Please design the inner half of a small slipping clutch for a toy drive. It turns with a 2 mm knurled steel shaft and carries a bought O-ring, 4 × 1.5 mm, fitted dry.

Heights are from the underside of the chassis. A bronze bush round the shaft, 4 mm outside, has its upper face at 1.5. Over the ring comes a gear with a drum, 6.7 mm inside, from its open rim at 3.5 to its roof at 5.6. The gear may turn against this part only when overloaded.

The drive works at up to 7 N mm here, and a stalled motor gives 20, so the ring has to slip in between. Squeezed by 15 per cent it grips with about 0.6 N per millimetre of circumference. The ring must not creep out of the drum. 200,000 a year, indoors.

The seat's diameter decides when the clutch slips. At 4.2 mm the ring is lightly stretched and stays put, and the gap to the drum is 1.25 mm, about 15 per cent squeeze. It slips at 0.6 × π × 4.2 × 2.1 = 17 N mm, between the 7 that the drive needs and the 20 that would stall the motor.

Acetal, moulded, gives a smooth seat for the rubber to slip on. The mould parts at the flange, so no flash lies under the ring.

The flange, 6.7 mm across and 1 mm thick, ends 0.2 mm below the drum's rim and keeps the ring in. Below it a 3.8 mm foot reaches down to 1.6 mm, so only bronze can rub on it, never the plastic floor. The top ends at 5.5, 0.1 mm under the roof, with a chamfer to start the ring. The bore is 1.96 mm, a press fit on the knurl over 3.6 mm, below a 0.3 mm lead-in.

The model, in build123d:

```python
"""Clutch hub."""

from math import radians, tan
from build123d import *

DRAFT = 0.6  # degrees, the default of the functions below; this hub is drawn without draft
PLAY = 0.2  # the foot is this much smaller across than the bush
WALL = 1.5
SHAFT_D = 2
BUSH_D = 4
PRESS = 0.04  # interference of plastic on steel
CLUTCH_SEAT = 4.2
CLUTCH_DRUM = 6.7
CLUTCH_Z = 2.3
CLUTCH_TOP = 5.6
CLUTCH_FLANGE = 1


def lean(height, draft=DRAFT):
    return abs(height) * tan(radians(draft))


def post(at, d, root, tip, draft=DRAFT):
    """A round boss, or the core of a bore: d at height root, with draft toward tip."""
    plane = Plane((*at, root), z_dir=(0, 0, 1 if tip > root else -1))
    if draft:
        return Solid.make_cone(d / 2, d / 2 - lean(tip - root, draft), abs(tip - root), plane)
    return Solid.make_cylinder(d / 2, abs(tip - root), plane)


def bore(at, d, start, end):
    return post(at, d, start, end, 0)


def mouth(at, d, z, into, size=0.3):
    """The lead-in of a hole that runs from z up (into = 1) or down (-1)."""
    return post(at, d + 2 * size, z, z + into * size, 45)


def pilot(at, d, start, end):
    """A hole with a lead-in at its start."""
    return bore(at, d, start, end).fuse(mouth(at, d, start, 1 if end > start else -1))


CLUTCH_HUB_Z, CLUTCH_HUB_TOP = WALL + 0.1, CLUTCH_TOP - 0.1

with BuildPart() as hub:
    add(bore((0, 0), CLUTCH_SEAT, CLUTCH_Z, CLUTCH_HUB_TOP))
    chamfer(hub.edges().group_by(Axis.Z)[-1], 0.3)
    add([bore((0, 0), CLUTCH_DRUM, CLUTCH_Z, CLUTCH_Z + CLUTCH_FLANGE), bore((0, 0), BUSH_D - PLAY, CLUTCH_HUB_Z, CLUTCH_Z)])
    add(pilot((0, 0), SHAFT_D - PRESS, CLUTCH_HUB_TOP, CLUTCH_HUB_Z), mode=Mode.SUBTRACT)

result = hub.part
```
